Weight plates with a 25.4 mm centre hole hang on four of these at the sides of a home rack. The part passes through an outer wall and butts on an inner one, where an M10 bolt pulls it tight.

Take that inner seat as the datum. The outer wall's face is 73.6 mm away at the upper places and 68 mm at the lower ones, and its hole is 25.5 mm. Bolt heads near the upper places stand 7 mm proud of the wall, and beyond them plates need at least 130 mm. A threaded insert, 20.7 mm across, is welded into the inner end. A bought domed plug closes the outer end.

Plates weigh up to 60 kg, centred 92.5 mm outside the wall; allow 1.5 times that. Paint adds 0.07 mm a side. Yearly need: 80,000.

Plate hole and wall hole both call for 25 mm outside. Painted, that becomes 25.14 mm and still enters the 25.4 mm plates.

Bar would be strong enough but heavy, and it couldn't take the insert or the plug. Tube with a 2 mm wall has a 21 mm bore, which suits both. Its section modulus is 770 mm³. At the outer wall, 600 N x 92.5 mm makes 55.5 N·m, so the stress is 72 MPa, or 108 MPa at 1.5 times. S235 is enough.

The length is 225 mm for all four places. At the upper ones 151 mm stands outside the wall, and 144 mm is left beyond the bolt heads. At the lower ones 157 mm stands out.

The post is stock drawn tube sawn square at both ends, with no holes or machining. Plain welded tube has a bead inside that can stop the insert, which has only 0.15 mm of room a side. Insert and plug do the rest.

The part in CadQuery (millimetres):

```python
"""Post."""

import cadquery as cq

WALL = 2  # of the tube
POST_D = 25
POST_L = 225
POST_BORE = POST_D - 2 * WALL

result = (
    cq.Workplane("XY")
    .circle(POST_D / 2)
    .circle(POST_BORE / 2)
    .extrude(POST_L)
)
```
